A cable adjuster on a motocross handlebar needs a soft cover, for grip in wet gloves and to keep mud out of the cable's end. Distances are from the wheel's inner face, outward.

The wheel is metal, with six lobes: 31.4 mm over the tips, 25.6 mm at the roots, 4.1 mm thick at the tips and rising to 6.5 mm near the middle. A spigot of 12.4 mm follows, to 16 mm. The clutch cable's 7 mm housing leaves it there.

When the wheel is wound right in, a fixed sleeve 27 mm in diameter ends flush with its inner face and mustn't rub. The cover has to turn with the wheel, stay on under a pressure washer, and go on and off by hand, threaded on the cable. 20,000 a year.

It has to stretch over the wheel, grip it and stand weather, so it is EPDM, pressed and cured in a two-part mould.

The cover follows the six lobes with a wall of 2.3 mm at their tips, which makes it 35 mm over the tips and lets the lobes drive it. Inside it is up to 0.5 mm a side smaller than wheel and spigot, so it sits in tension.

Tension alone might let it creep off, so a lip 1.2 mm thick hooks behind the lobes. The lip's opening is 27.4 mm: large enough to pass round the fixed sleeve, small enough to catch 2 mm of each lobe.

Past the spigot the cover narrows to a neck with a 7 mm hole, which closes round the housing and ends 23.5 mm out.

The model, in CadQuery:

```python
"""Wheel cover."""

import cadquery as cq

CAST_DRAFT = 1.5
LOBES, LOBE_R, ROOT_R, LOBE_W, WHEEL_T = 6, 15.7, 12.8, 4.5, 4.5
SPIGOT_R = 6.2
SPIGOT_L = 16
COVER_WALL, COVER_TIP_R, COVER_L = 1.8, 4.5, 23.5
LIP_R, LIP_T, HOUSING_D, COVER_STRETCH = 13.7, 1.2, 7, 0.5


def outline(*corners):
    """A face from its corners: (x, y) or (x, y, radius)."""
    points = [c[:2] for c in corners]
    sketch = cq.Sketch().polygon(points + points[:1])
    for c in corners:
        if len(c) > 2:
            corner = cq.NearestToPointSelector((c[0], c[1], 0))
            sketch = sketch.reset().vertices(corner).fillet(c[2])
    return sketch.reset()


def turned(*corners):
    """A round body about z from its corners: (r, z) or (r, z, radius)."""
    return cq.Workplane("XZ").placeSketch(outline(*corners)).revolve(360, (0, 0), (0, 1))


def star(grown):
    """The plan of the wheel's lobes, grown all round."""
    root, tip, half = ROOT_R + grown, LOBE_R + grown, (LOBE_W + grown) / 2
    lobe = [(root - 2, -half - 1.5), (tip, -half), (tip, half), (root - 2, half + 1.5)]
    return (
        cq.Sketch()
        .circle(root)
        .parray(0, 0, 360, LOBES)
        .polygon(lobe + lobe[:1])
        .reset()
        .clean()
        .vertices()
        .fillet(1)
        .reset()
        .moved(cq.Location((0, 0, 0), (0, 0, 1), 30))
    )


def lobed(grown):
    """The wheel's drafted lobes, grown all round."""
    return cq.Workplane("XY").placeSketch(star(grown)).extrude(2 * WHEEL_T, taper=CAST_DRAFT)


def wheel(grown):
    """The adjuster's lobed wheel with its spigot, or the room for them in the cover."""
    r = SPIGOT_R + grown
    return (
        lobed(grown)
        .intersect(turned((0, 0), (17, 0), (17, WHEEL_T - 1), (11, WHEEL_T + 2, 2), (0, WHEEL_T + 2)))
        .union(turned((0, 0), (r + 2, 0), (r + 2, WHEEL_T + 1.7), (r + 0.3, WHEEL_T + 2.2, 1.2), (r, SPIGOT_L, 0.8), (0, SPIGOT_L)))
    )


r = SPIGOT_R + COVER_WALL
cover = (
    lobed(COVER_WALL)
    .intersect(turned((0, 0), (19, 0), (19, 4.8), (12, 8.3, 2), (0, 8.3)))
    .union(turned((0, 0), (r + 0.3, 0), (r - 0.1, 18.5, 1.8), (COVER_TIP_R + 0.1, 18.5), (COVER_TIP_R, COVER_L, 0.7), (0, COVER_L)))
    .cut(wheel(-COVER_STRETCH))
)

# A lip hooks behind the lobes
lip = (
    cq.Workplane("XY")
    .placeSketch(star(COVER_WALL))
    .extrude(-LIP_T)
    .cut(cq.Workplane("XY").circle(LIP_R).extrude(-LIP_T))
)
cover = cover.union(lip).faces(">Z").workplane(origin=(0, 0, COVER_L)).hole(HOUSING_D)

result = cover
```
